Turning this knob chooses one of five doses on a hand-held dispenser. Datum: its axis and underside.
- Frame: 6 mm post standing 4.1 mm above the underside, with a 9 mm washer on top.
- Follower: a 2 mm pin reaching 2.5 mm up, free to slide only along one radius. It must stand at 9.5, 8.5, 7.5, 6.5 and 5.5 mm for settings 1 to 5.
- Detent: sprung 3 mm ball at radius 12.3 mm, 45° clockwise from the follower, seen from above.
- End stops: the frame has a groove at radius 10.5 mm, 3.4 mm wide and 1.7 mm deep, 0.2 mm below the underside, for 240° of turn; its middle lies 165° anticlockwise from the follower, seen from above. Stops take 0.5 N m.
- Lid: skirt 28 mm across with a 29 mm bead, caught 4.2 mm below the rim; it must not turn, and must prise off.
- Room: 33.7 mm across; the rim lies flush with the cover's face, 8.8 mm up.
- Quantity: 20,000 a year.

I put the five radii into one cam slot in the floor, 60° apart. The slot climbs 1 mm a step, at most 10°, so the follower can hardly turn the dial back, and a degree of error moves it only 0.02 mm. The slot is 2.15 mm wide for the 2 mm pin.

Acetal slides well on post, pin and ball, and moulding forms slot and detents in the same mould half, so they stay in step. Five 1.8 mm holes catch the ball.

The slot runs on past both end settings, so its ends never load the follower. A 3 mm peg under the floor stops the dial instead. At 0.5 N m it takes 500/10.5 = 48 N, about 15 MPa in bending.

The cup is 33 mm across, with 56 fine grooves for grip. Inside, three small lugs hold the lid, a key stops it turning, and a notch in the rim admits a blade. Openings in the floor let the mould form the lugs' undersides.

The part in CadQuery (millimetres):

```python
"""Dial."""

import math
import cadquery as cq

WIDTH = 33
FRONT = -9
RIB_DRAFT = 0.6
PLAY = 0.2
PITCH = 1
SETTINGS = 5
SETTING = 3
FOLLOWER_D = 2
DIAL_GAP = 0.2
DIAL_RIBS = 56
DIAL_BORE = 29.2
DIAL_H = -FRONT - DIAL_GAP
DIAL_FLOOR, HUB_H, POST_D, STEP, CAM_R, DIAL_PLAY = 2.4, 4, 6, 60, 7.5, 0.15
CAM_OVERRUN = 0.15
PEG_R, PEG_ANGLE, PEG_D, PEG_H = 10.5, 255, 3, 1.5  # the dial's end stop, in the frame's groove
DETENT_R = 12.3
DETENT_ANGLE = 45
DIMPLE_D = 1.8
LUGS = 3
LUG_ANGLE = 15
LUG_H = 4.2
BARB = 0.5
KEY_W = 2.4
NOTCH = (4, 0.5)


def turned(x, y, angle):
    a = math.radians(angle)
    return x * math.cos(a) - y * math.sin(a), x * math.sin(a) + y * math.cos(a)


def setting_angle(n):
    return 90 - (n - SETTING) * STEP


def cam_point(n, out, along=0):
    """Beside the follower's place in the dial at setting n."""
    return turned(CAM_R - (n - SETTING) * PITCH + out, along, setting_angle(n))


def lug_windows():
    # Openings in the dial's floor, through which the mould forms the lugs' undersides
    return (
        cq.Workplane("XY")
        .polarArray(DIAL_BORE / 2 - 0.5, LUG_ANGLE, 360, LUGS)
        .rect(1.4, 3.4)
        .extrude(DIAL_H - LUG_H, taper=RIB_DRAFT)
    )


def cam_slot(half):
    marks = [1 - CAM_OVERRUN, *range(2, SETTINGS), SETTINGS + CAM_OVERRUN]
    first, last = marks[0], marks[-1]
    slot = cq.Workplane("XY").moveTo(*cam_point(first, half))
    for a, b in zip(marks, marks[1:]):
        slot = slot.threePointArc(cam_point((a + b) / 2, half), cam_point(b, half))
    slot = slot.threePointArc(cam_point(last, 0, -half), cam_point(last, -half))
    back = marks[::-1]
    for a, b in zip(back, back[1:]):
        slot = slot.threePointArc(cam_point((a + b) / 2, -half), cam_point(b, -half))
    slot = slot.threePointArc(cam_point(first, 0, half), cam_point(first, half))
    return slot.close().extrude(DIAL_FLOOR)


def make_dial():
    """Underside on z = 0; the follower stands on +y."""
    bore, hub, half = DIAL_BORE / 2, (POST_D + DIAL_PLAY) / 2, (FOLLOWER_D + DIAL_PLAY) / 2
    dial = (
        cq.Workplane("XZ")
        .polyline([(hub, 0), (WIDTH / 2 - 0.1, 0), (WIDTH / 2, DIAL_H - 0.5), (WIDTH / 2 - 0.5, DIAL_H), (bore, DIAL_H),
                   (bore - 0.07, DIAL_FLOOR), (4.3, DIAL_FLOOR), (4.25, HUB_H), (hub + 0.04, HUB_H)])
        .close()
        .revolve(360, (0, 0, 0), (0, 1, 0))
    )

    groove = cq.Workplane("XY").cylinder(2 * DIAL_H + 1, 0.55).rotate((0, 0, 0), (0, 1, 0), 0.7).val()
    grooves = (
        cq.Workplane("XY")
        .polarArray(WIDTH / 2 + 0.05, 0, 360, DIAL_RIBS)
        .eachpoint(lambda loc: groove.moved(loc))
    )
    dial = dial.cut(grooves)

    dial = dial.cut(cam_slot(half))  # cam slot: moves the follower 1 mm for each setting
    dimples = (
        cq.Workplane("XY")
        .pushPoints([turned(DETENT_R, 0, setting_angle(n) - 90 + DETENT_ANGLE) for n in range(1, SETTINGS + 1)])
        .circle(DIMPLE_D / 2)
        .extrude(DIAL_FLOOR)
    )
    dial = dial.cut(dimples)

    key = (  # key for the lid
        cq.Workplane("XY", origin=(-bore, 0, DIAL_FLOOR))
        .rect(2.6, KEY_W - PLAY)
        .extrude(4.6, taper=RIB_DRAFT)
    )
    notch = cq.Workplane("XY", origin=(-bore, 0, DIAL_H)).box(5, NOTCH[0], 2 * NOTCH[1])  # prising notch
    dial = dial.union(key).cut(notch)

    lugs = (
        cq.Workplane("XY", origin=(0, 0, DIAL_H - LUG_H))
        .polarArray(bore, LUG_ANGLE, 360, LUGS)
        .rect(2 * BARB, 3)
        .extrude(LUG_H, taper=RIB_DRAFT)
    )
    dial = dial.union(lugs).cut(lug_windows())

    peg = cq.Workplane("XY").moveTo(*turned(PEG_R, 0, PEG_ANGLE)).circle(PEG_D / 2).extrude(-PEG_H)
    return dial.union(peg)


result = make_dial()
```
